One finger opens this label printer by pulling a slide forward in the lid's right side. Please design the slide. Origin: centre of its opening, on the lid's outer face; distances run rearward, up and inward.

The opening is 30 long and 16 high in a 2.2 wall. A fixed 4 mm rod crosses inward, 24.5 behind and 4.5 below the origin. The lid's flat roof is 16.8 above. A rib hangs 8 down from it, its near side 20.5 inward, and runs forward from 12.8 behind the origin; it backs the slide when a finger presses inward. Inward, a latch plate turning on that rod begins at 20.4. Its top strip, 12.5 to 14 above the origin, has its rear edge 30.5 behind; the strip is flat from 23.4 inward. Pulling 5.5 forward must push that edge forward and turn the latch about 18°. The latch's own springs push everything back.

Expect 5 N, or 10 N when the grease has gone. The travel must end positively both ways, and no gap may show in the opening. 50,000 a year, handled daily.

A finger needs something to hook into, so the slide is a pocket, 19 long, 15 high and about 15 deep. Round its mouth is a plate 54 x 27 and 2 thick, which still covers the 30 x 16 opening after the full 5.5 of travel.

It is moulded in orange ABS, which shows the user where to pull. Pocket, plate and guides all draw inward or outward, so the tool opens in one line with no slides.

I use the rod as guide and stop. It passes through a slot 4.15 high and 9.5 long, which is the rod's 4 plus the travel, and the slot's ends stop the stroke both ways. A rail along the top runs 0.3 under the roof, so the slide can't tip about the rod. Both run greased.

From the plate a lip reaches inward past the latch's side and behind the flat part of its top strip. It pushes forward only, so the latch can snap shut without moving the slide.

The part in FreeCAD (millimetres):

```python
"""Release. A finger pocket, which is pulled forward: it slides on the pivot rod and under the lid's roof, greased. x points rearward, y up and z out of the lid's side; z = 0 lies 20.2 inward of the opening's centre on the lid's outer face."""

from math import radians, tan
import FreeCAD as App
import Part
from FreeCAD import Vector

WALL = 2.2
LID_TOP = 116
DRAFT = 0.6
PLAY = 0.3
CEILING = LID_TOP - WALL
GRIP_Y = -66.5
GRIP_Z = 97
GRIP_L = 30
GRIP_FACE = 86.4
POCKET, POCKET_AT = (19, 15), (5.5, 0)
PIVOT_Y = -42
PIVOT_Z = 92.5
ROD_D = 4
ROD_HOLE = 4.15
LATCH_T = 1.5
LATCH_X = 67.6
LATCH_Y = (-48, -36)
RELEASE_X, RELEASE_TRAVEL = LATCH_X + LATCH_T + 0.2, 5.5


def rounded(w, l, r, z):
    """A rectangle of w x l at height z, with corners of radius r."""
    x, y = w / 2 - r, l / 2 - r
    centres = [(x, y), (-x, y), (-x, -y), (x, -y)]
    arcs = [
        Part.makeCircle(r, Vector(cx, cy, z), Vector(0, 0, 1), 90 * i, 90 * i + 90)
        for i, (cx, cy) in enumerate(centres)
    ]
    edges = []
    for arc, following in zip(arcs, arcs[1:] + arcs[:1]):
        edges += [arc, Part.makeLine(arc.Vertexes[-1].Point, following.Vertexes[0].Point)]
    return Part.Wire(edges)


def block(w, l, z0, z1, at=(0, 0), r=0, draft=DRAFT):
    """A block of w x l at z0, which narrows toward z1 by its draft."""
    height = abs(z1 - z0)
    less = height * tan(radians(draft))
    if r:
        start = rounded(w, l, r, z0)
        end = rounded(w - 2 * less, l - 2 * less, r - less, z1)
        solid = Part.makeLoft([start, end], True, True)
        solid.translate(Vector(at[0], at[1], 0))
    else:
        x, y = w / 2, l / 2
        # a wedge narrows along its y, which is turned to z
        solid = Part.makeWedge(-x, 0, -y, less - y, less - x, x, height, y, y - less, x - less)
        solid.rotate(Vector(0, 0, 0), Vector(1, 0, 0), 90 if z1 > z0 else -90)
        solid.translate(Vector(at[0], at[1], z0))
    return solid


deep, top, front, rear = GRIP_FACE - RELEASE_X, CEILING - PLAY - GRIP_Z, -GRIP_L / 2 - 2, LATCH_Y[1] - GRIP_Y + 6.5
(w, h), middle, slot = POCKET, POCKET_AT, (PIVOT_Y + RELEASE_TRAVEL / 2 - GRIP_Y, PIVOT_Z - GRIP_Z)
release = (
    block(rear - front, top + 10.5, deep, deep - 2, ((front + rear) / 2, (top - 10.5) / 2), r=1, draft=0)
    .fuse(block(w + 4, h + 4, deep - 2, 0, middle, r=3))
    .fuse(block(rear - front - 2, 2, deep - 2, 0, ((front + rear) / 2, top - 1)))  # rail
    .fuse(block(4, 3.2, deep - 2, -7, (LATCH_Y[1] - GRIP_Y + 2 - deep * tan(radians(DRAFT)), top - 1.6)))  # pushes the latch
    .fuse(block(RELEASE_TRAVEL + 8.4, 8.4, deep - 2, 0, slot, r=4))
    .cut(block(w, h, deep, 2, middle, r=1.2))
    .cut(block(RELEASE_TRAVEL + ROD_D, ROD_HOLE, 0, deep, slot, r=ROD_D / 2, draft=-DRAFT))  # its ends are the stops
    .removeSplitter()
)

result = release
Part.show(result)
```
